The hull carries everything in a small folding quadcopter; 50,000 a year, dry weather. Datum in mm: x across, y rearward, z up from the ground.

- Hinge pins, 4.03 mm feet, 1.5 long with a 0.2 bevel: (±30, −33), shoulder z 50.1; (±30, 46.5), z 23.6. Brackets hold their tops 9 mm higher.
- Arm roots, 9.4 wide, swing on them: right side −28° to 88° in front, 21.5° to −90° behind, from +x. The hull stops both ends.
- Bracket screws: (±26.5, −41.2), z 57.4; (±26.5, 54.7), z 30.9.
- Top shell: edge z 59 to 60, falling to 32.5 behind; screws (±26, −65), (±29, −45), z 53.5.
- Battery tray: (±20, −12), z 54.7; (±7, 55), z 26.
- Belly cover, z 18.5: (±18, −22), (±17, 40.9).
- Damper necks, 4 mm: (±15, −68.5), (±15, −50). Yaw motor, 14 mm: (0, −60). Its arm, top z 47, turns 25° either way; the hull stops it just beyond, before its flexes are taut. They pass through the nose's floor at y −42.5.
- Nose light 55 wide, its board, 36 × 0.8, on edge at y −75; card at +x, y 23.5; cooling air.

Landing: 15 N up, 107 mm from a front pin.

So many seats and openings in one shell, at this volume, point to injection moulding. I take PC-ABS for its toughness. The core comes from above, and three slides form the light's window, the air inlets and the card slot.

Walls are 1.1 mm and the nose's floor is 1.2. The floor under the rear hinges is 2.4, because it carries the rear stops. The arms' slots end in those stops. Their faces lean 3°, since the mould's halves shut on each other there. Webs tie the open arms' stops to the bracket screws beside them, so a hand that pushes an open arm doesn't bend a bare wall.

Each bracket joins two pins 60 mm apart, so their pitch must match. The seats are cored 0.6 mm small and reamed in a jig. A landing gives 15 × 107 / 9 = 180 N on a seat with 1.1 mm of full grip, or 41 MPa. That is close to what PC-ABS bears, so it gets tested first.

The model, in CadQuery:

```python
"""Hull."""

import math
import cadquery as cq

WALL = 1.1
THIN = 1.0
PLATE = 1.2
DRAFT = 0.6
PIN_DRAFT = 0.8
SLOPE = math.tan(math.radians(DRAFT))
SHUT_OFF = 3  # lean of the edges at which a mould's halves shut on each other
COVE_R = 0.6
BIG_PILOT = 1.35
BIG_HOLE = 1.9
BIG_BOSS = 3.6
BIG_WELL = 3.8
HINGE_X = 30
FRONT_HINGE_Y, REAR_HINGE_Y = -33, 46.5
FRONT_LEVEL, REAR_LEVEL = 50.3, 23.8  # undersides of the arm roots
FRONT_OPEN, REAR_OPEN = -28, 21.5  # of the right arms, from +x
FRONT_FOLDED, REAR_FOLDED = 88, -90
YAW_Y = -60
NOSE_Y, TAIL_Y = -83.6, 62
FRONT_SEAM, SHOULDER_SEAM, REAR_SEAM = 59, 60, 32.5
WAIST_Y, SEAM_FOOT_Y, FLANK_X, TAIL_R = 3, 34, 24.7, 9
SEAM = [(-26, FRONT_SEAM), (-19, SHOULDER_SEAM), (WAIST_Y, SHOULDER_SEAM), (SEAM_FOOT_Y, REAR_SEAM)]  # (y, z)
NOSE = [(17.5, NOSE_Y, 12), (34.7, -67, 4)]
SHOULDER = (38.6, -17.5, 1.8)
HIP = [(20, 36.5), (34.3, 41.5, 1.6), (32.9, 58.5, 4)]
DECK_Z, DECK_REAR_Y, DECK_DRAFT = 48.5, -21.5, 2
DECK_TOP = DECK_Z + PLATE
HIP_FLOOR = 2.4  # carries the rear stop
HIP_Z = DECK_TOP - FRONT_LEVEL + REAR_LEVEL - HIP_FLOOR
TUB_X = 23.5
TUB_Y = -29
TUB_R = 5
TUB_Z = 18.5
LENS = [(14, 51.6), (18, 51.9), (22.5, 50.7, 3), (27.6, 51.9, 1.5), (27.6, 57.6, 1.3), (19, 57.5), (15, 57.9)]  # seen from the front, (x, z, radius)
SHELL_SCREWS, SHELL_JOINT_Z = [(26, -65), (29, -45)], 53.5
SPIGOT = 0.8
HATCH_X, HATCH_Y, HATCH_BAY = 20.2, (-8, 37.6), (15.5, -21)  # the bay lets a finger at the video board's sockets
COVER_SCREWS = [(18, -22), (17, 40.9)]
CARD_Y = 23.5
CARD_SLOT = (12.4, 2.4)
INLETS, INLET_Z = (8.5, 11.5, 14.5, 17.5), (30, 42)  # cooling air enters behind the gimbal
AIR_SLOT = 1.6
FLEX_SLOT_X, FLEX_SLOT_Y, YAW_HOLE = 8, -42.5, 17
LIGHT_BOARD, LIGHT_Y = (36, 8.6, 0.8), -75
PACK_Z = (34.3, 54.1)
TRAY_Z = (32.5, 55.9)
TRAY_FRONT_SCREW, TRAY_REAR_SCREW, UNDER_TRAY_Z = (20, -12), (7, 55), 26
VIDEO_BOARD = (33, 44, 1.0)
ARM_W = 4.7
PIVOT_Z = 0.4
PIN_COLLAR = (6.4, 0.6)
PIN_FOOT = 4
SEAT_LEAD_IN = 0.2
PIN_SEAT_Z = PIVOT_Z - PIN_COLLAR[1]
BRACKET_Z = (1.85, 7.1, 8.6)
EYE_X = 26.5
EYE_Y = 8.2
FRONT_EYE, HIP_SCREW = (EYE_X, FRONT_HINGE_Y - EYE_Y), (EYE_X, REAR_HINGE_Y + EYE_Y)
STOP_WEBS = (6.6, 9.4), (5.7, 8.5)  # ahead of the front hinges, behind the rear ones
YAW_TOP = 47
YAW_T = 2
YAW_STOP_R, YAW_STOP_ANGLE = 13.3, 22  # met at 30 degrees of yaw
GIMBAL_DAMPERS = [(15, -68.5), (15, -50)]
DAMPER_NECK = 4


def pairs(*points):
    """Each (x, y) and its mirror image."""
    return [(side * x, y) for x, y in points for side in (1, -1)]


def polar(radius, angle, about=(0, 0)):
    return about[0] + radius * math.cos(math.radians(angle)), about[1] + radius * math.sin(math.radians(angle))


def outline(corners, whole=False):
    """A wire through (x, y) or (x, y, radius); unless whole, the corners are the right half."""
    corners = list(corners) if whole else [*corners, *((-c[0], *c[1:]) for c in reversed(corners))]
    if sum(a[0] * b[1] - a[1] * b[0] for a, b in zip(corners, corners[1:] + corners[:1])) < 0:
        corners.reverse()
    face = cq.Face.makeFromWires(cq.Wire.makePolygon([cq.Vector(c[0], c[1], 0) for c in corners], close=True))
    for x, y, radius in (c for c in corners if len(c) > 2):
        corner = min(face.Vertices(), key=lambda v: math.dist(v.toTuple(), (x, y, 0)))
        face = face.fillet2D(radius, [corner])
    return face.outerWire()


def inset(wire, by):
    return wire.offset2D(-by, "intersection")[0]


def drafted(wire, z0, z1, draft=DRAFT):
    """An outline drawn from z0 to z1, narrowing by the draft."""
    return cq.Workplane().add(wire).toPending().extrude(z1 - z0, taper=draft).translate((0, 0, z0))


def peg(points, d, z0, z1, draft=DRAFT):
    """At each point, a drafted boss or core pin from its root z0 to its tip z1, where it is d across."""
    root = d / 2 + abs(z1 - z0) * math.tan(math.radians(draft))
    cone = cq.Solid.makeCone(root, d / 2, abs(z1 - z0), cq.Vector(0, 0, z0), cq.Vector(0, 0, z1 - z0))
    return cq.Workplane().pushPoints(points).eachpoint(lambda loc: cone.moved(loc))


def rib(x, y, z0, z1, draft=DRAFT):
    """A drafted rib or pocket from its root z0 to its tip z1, where it spans x and y."""
    more = abs(z1 - z0) * math.tan(math.radians(draft))
    return (
        cq.Workplane(origin=(sum(x) / 2, sum(y) / 2, z0))
        .rect(abs(x[1] - x[0]) + 2 * more, abs(y[1] - y[0]) + 2 * more)
        .extrude(z1 - z0, taper=draft)
    )


def block(x, y, z):
    return cq.Workplane(origin=(min(x), min(y), min(z))).box(*(max(s) - min(s) for s in (x, y, z)), centered=False)


def rod(points, d, a, b):
    """At each point, an upright cylinder d across, from a to b."""
    return cq.Workplane(origin=(0, 0, a)).pushPoints(points).circle(d / 2).extrude(b - a)


def pilot(body, points, d, mouth, end):
    """A blind hole for a thread-forming screw, d across at half its depth, with its lead-in."""
    return (
        body
        .cut(peg(points, d - abs(end - mouth) * math.tan(math.radians(PIN_DRAFT)), mouth, end, PIN_DRAFT))
        .cut(peg(points, d, mouth, mouth + math.copysign(0.25, end - mouth), 45))
    )


def screw_well(body, points, room, hole, floor, top, wall=THIN, seat=WALL):
    """A hollow post that takes a screw's head from below."""
    return (
        body
        .union(peg(points, room + 2 * wall, floor + wall / 2, top))
        .cut(peg(points, room, floor - 1, top - seat))
        .cut(rod(points, hole, floor, top + 1))
    )


def above_seam(reach=120):
    """All that lies above the seam between top shell and hull."""
    line = [(-reach, FRONT_SEAM), *SEAM, (reach, REAR_SEAM)]
    return cq.Workplane("YZ").polyline([*line, (reach, reach), (-reach, reach)]).close().extrude(reach, both=True)


def air_slots(places, z, y):
    """Upright slots at each x and its mirror image, drawn along y."""
    slot = (
        cq.Workplane("XZ", origin=(0, y[0], sum(z) / 2))
        .rect(AIR_SLOT, z[1] - z[0])
        .extrude(y[0] - y[1])
        .edges("|Y")
        .fillet(0.6)
        .val()
    )
    return cq.Workplane().pushPoints(pairs(*((x, 0) for x in places))).eachpoint(lambda loc: slot.moved(loc))


def deck_plan(wall=0.0):
    (x0, y0, _), (x1, y1, _) = NOSE[1], SHOULDER
    return inset(outline([*NOSE, (x0 + (x1 - x0) * (DECK_REAR_Y - y0) / (y1 - y0), DECK_REAR_Y, 2.5)]), wall)


def deck(wall, top):
    """The nose and shoulders below the seam."""
    plan = deck_plan(wall - (top - FRONT_SEAM) * math.tan(math.radians(DECK_DRAFT)))
    return drafted(plan, top, DECK_Z + wall * PLATE / WALL, DECK_DRAFT)


def tub_plan(z, wall=0.0):
    return inset(outline([(TUB_X, TUB_Y, TUB_R), (FLANK_X, SEAM_FOOT_Y), (FLANK_X, TAIL_Y, TAIL_R)]), wall - (z - REAR_SEAM) * SLOPE)


def hull_skin(wall=0.0):
    """Deck, tub and the hips' lower halves, running on above the seam; with wall, the room inside."""
    top = SHOULDER_SEAM + 2 + bool(wall)
    nose = deck(wall, top).faces("<Z").edges()
    nose = nose.fillet(COVE_R) if wall else nose.chamfer(0.6)
    hips = drafted(inset(outline(HIP), wall - (3 + bool(wall)) * SLOPE), REAR_SEAM + 3 + bool(wall), HIP_Z + wall * HIP_FLOOR / WALL)
    tub = drafted(tub_plan(top, wall), top, TUB_Z + wall)
    if wall:
        return tub.faces("<Z").edges().fillet(COVE_R).union(nose).union(hips)
    skin = tub.union(nose).union(hips)
    # where the floors of deck and hips leave the tub
    for z, y0, y1 in ((DECK_Z, TUB_Y - 1, DECK_REAR_Y), (HIP_Z, SEAM_FOOT_Y, TAIL_Y)):
        skin = skin.edges(cq.selectors.BoxSelector((-25, y0, z - 0.1), (25, y1, z + 0.1))).fillet(COVE_R)
    return skin


def arm_slot(side, y, level, opened, folded):
    """What an arm's root sweeps through; its two ends lean back, and stop the open arm's land and the folded arm's lower edge."""
    way = math.copysign(90, folded - opened)
    first, last = polar(ARM_W, opened - way, (HINGE_X, y)), polar(ARM_W, folded + way, (HINGE_X, y))
    corners = [first, polar(18, opened, first), polar(22, (opened + folded) / 2, (HINGE_X, y)), polar(13, folded, last), last]
    plan = inset(outline([(side * u, v) for u, v in corners], whole=True), -14 * math.tan(math.radians(SHUT_OFF)))
    return drafted(plan, level + 14, level - FRONT_LEVEL + DECK_TOP, SHUT_OFF)


def arm_slots():
    return [arm_slot(side, *hinge) for side in (1, -1) for hinge in ((FRONT_HINGE_Y, FRONT_LEVEL, FRONT_OPEN, FRONT_FOLDED), (REAR_HINGE_Y, REAR_LEVEL, REAR_OPEN, REAR_FOLDED))]


def lens_window(more=0.0):
    """The light bar's outline, drawn back through the nose."""
    return (
        cq.Workplane()
        .add(inset(outline(LENS), -more))
        .toPending()
        .extrude(-68 - (NOSE_Y - 25))
        .translate((0, 0, 68))
        .rotate((0, 0, 0), (1, 0, 0), 90)
    )


def stop_webs():
    """Walls that tie each open arm's stop to its bracket's screw, and in front to a top shell screw too."""
    (near, far), (rear_near, rear_far) = STOP_WEBS
    x, y = SHELL_SCREWS[1]
    ribs = []
    for side in (1, -1):
        ribs += [
            rib((side * EYE_X, side * 40), (FRONT_HINGE_Y - far, FRONT_HINGE_Y - near), DECK_Z + 0.8, FRONT_LEVEL + BRACKET_Z[1]),
            rib((side * x, side * 40), (y - WALL / 2, y + WALL / 2), DECK_Z + 0.8, SHELL_JOINT_Z + SPIGOT),
            rib((side * (EYE_X + 1), side * 40), (REAR_HINGE_Y + rear_near, REAR_HINGE_Y + rear_far), HIP_Z + HIP_FLOOR - 0.4, REAR_LEVEL + BRACKET_Z[1]),
        ]
    webs = ribs[0]
    for web in ribs[1:]:
        webs = webs.union(web)
    return webs.intersect(hull_skin(WALL / 2))


def card_slot(reach):
    top = UNDER_TRAY_Z - VIDEO_BOARD[2] + 0.2
    return (
        cq.Workplane("YZ", origin=(FLANK_X - 2.5, CARD_Y, top - CARD_SLOT[1] / 2))
        .rect(*CARD_SLOT)
        .extrude(reach - (FLANK_X - 2.5))
        .edges("|X")
        .fillet(0.5)
    )


def opening(x, y, radius, z0, z1):
    """An upright cutter with rounded corners."""
    return block(x, y, (z0, z1)).edges("|Z").fillet(radius)


seat_d = PIN_FOOT

hull = hull_skin().cut(above_seam()).cut(hull_skin(WALL))
hull = hull.union(rib((-FLANK_X + TAIL_R, FLANK_X - TAIL_R), (TAIL_Y - WALL + 0.08, TAIL_Y - 0.08), REAR_SEAM, PACK_Z[0] - 0.2))  # sill under the battery
hull = hull.union(stop_webs())
for slot in arm_slots():
    hull = hull.cut(slot)
hull = hull.cut(lens_window(0.1))

# hinges
for y, level in ((FRONT_HINGE_Y, FRONT_LEVEL), (REAR_HINGE_Y, REAR_LEVEL)):
    seat = level + PIN_SEAT_Z
    hinges = pairs((HINGE_X, y))
    hull = (
        hull
        .union(peg(hinges, PIN_COLLAR[0] + 0.4, level - 1, seat))
        .cut(rod(hinges, seat_d, level - 4, seat))
        .cut(peg(hinges, seat_d, seat, seat - SEAT_LEAD_IN, 45))
    )
hull = hull.union(peg(pairs(FRONT_EYE), BIG_BOSS + 1, DECK_Z + 0.5, FRONT_LEVEL + BRACKET_Z[1]))
hull = pilot(hull, pairs(FRONT_EYE), BIG_PILOT, FRONT_LEVEL + BRACKET_Z[1], FRONT_LEVEL + BRACKET_Z[1] - 5.1)
hull = screw_well(hull, pairs(HIP_SCREW), BIG_WELL, BIG_HOLE, HIP_Z, REAR_LEVEL + BRACKET_Z[1])

# the yaw arm meets these before its flexes are taut
hull = hull.union(peg(pairs(polar(YAW_STOP_R, YAW_STOP_ANGLE, (0, YAW_Y))), 2.4, DECK_Z + 0.5, YAW_TOP - YAW_T + 0.3))

# screw wells and posts
shell_screws = pairs(*SHELL_SCREWS)
hull = (
    hull
    .union(peg(shell_screws, BIG_WELL + 2 * THIN, DECK_Z + 0.5, SHELL_JOINT_Z + SPIGOT))
    .cut(peg(shell_screws, BIG_WELL, DECK_Z - 5, SHELL_JOINT_Z - WALL))
    .cut(peg(shell_screws, BIG_BOSS + 0.15, SHELL_JOINT_Z + SPIGOT, SHELL_JOINT_Z, 10))
    .cut(rod(shell_screws, BIG_HOLE, DECK_Z, SHELL_JOINT_Z))
)
hull = screw_well(hull, pairs(TRAY_REAR_SCREW), BIG_WELL, BIG_HOLE, TUB_Z, UNDER_TRAY_Z)
for side in (1, -1):
    hull = hull.union(block((side * (TRAY_FRONT_SCREW[0] + 1), side * TUB_X), (TRAY_FRONT_SCREW[1] - 2, TRAY_FRONT_SCREW[1] + 2), (TUB_Z + 0.5, TRAY_Z[1] - PLATE - 0.3)))
hull = screw_well(hull, pairs(TRAY_FRONT_SCREW), BIG_WELL, BIG_HOLE, TUB_Z, TRAY_Z[1] - PLATE)
hull = hull.union(peg(pairs(*COVER_SCREWS), BIG_BOSS, TUB_Z + 0.5, TUB_Z + 5.5))
hull = pilot(hull, pairs(*COVER_SCREWS), BIG_PILOT, TUB_Z, TUB_Z + 4.5)

# seats of the light board
for x, y in pairs((LIGHT_BOARD[0] / 2, LIGHT_Y + LIGHT_BOARD[2] / 2)):
    hull = hull.union(rib((x - 1.5, x + 1.5), (y - 1.6, y + 1.6), DECK_Z + 0.5, DECK_TOP + 3))
hull = hull.cut(block((-LIGHT_BOARD[0] / 2 - 0.1, LIGHT_BOARD[0] / 2 + 0.1), (LIGHT_Y - 0.1, LIGHT_Y + LIGHT_BOARD[2] + 0.1), (DECK_TOP, DECK_TOP + 4)))

# openings
hull = (
    hull
    .cut(opening((-HATCH_X, HATCH_X), HATCH_Y, 2, TUB_Z - 1, TUB_Z + WALL + 0.2))
    .cut(opening((-HATCH_BAY[0], HATCH_BAY[0]), (HATCH_BAY[1], 0), 2, TUB_Z - 1, TUB_Z + WALL + 0.2))
    .cut(opening((-FLEX_SLOT_X, FLEX_SLOT_X), (FLEX_SLOT_Y - 2, FLEX_SLOT_Y + 2), 1.5, DECK_Z - 1, DECK_TOP + 1))
    .cut(rod([(0, YAW_Y)], YAW_HOLE, DECK_Z - 1, DECK_TOP + 1))
    .cut(rod(pairs(*GIMBAL_DAMPERS), DAMPER_NECK, DECK_Z - 1, DECK_TOP + 1))
    .cut(card_slot(FLANK_X + 2))
    .cut(air_slots(INLETS, INLET_Z, (TUB_Y - 1, TUB_Y + 3)))
)

result = hull
```
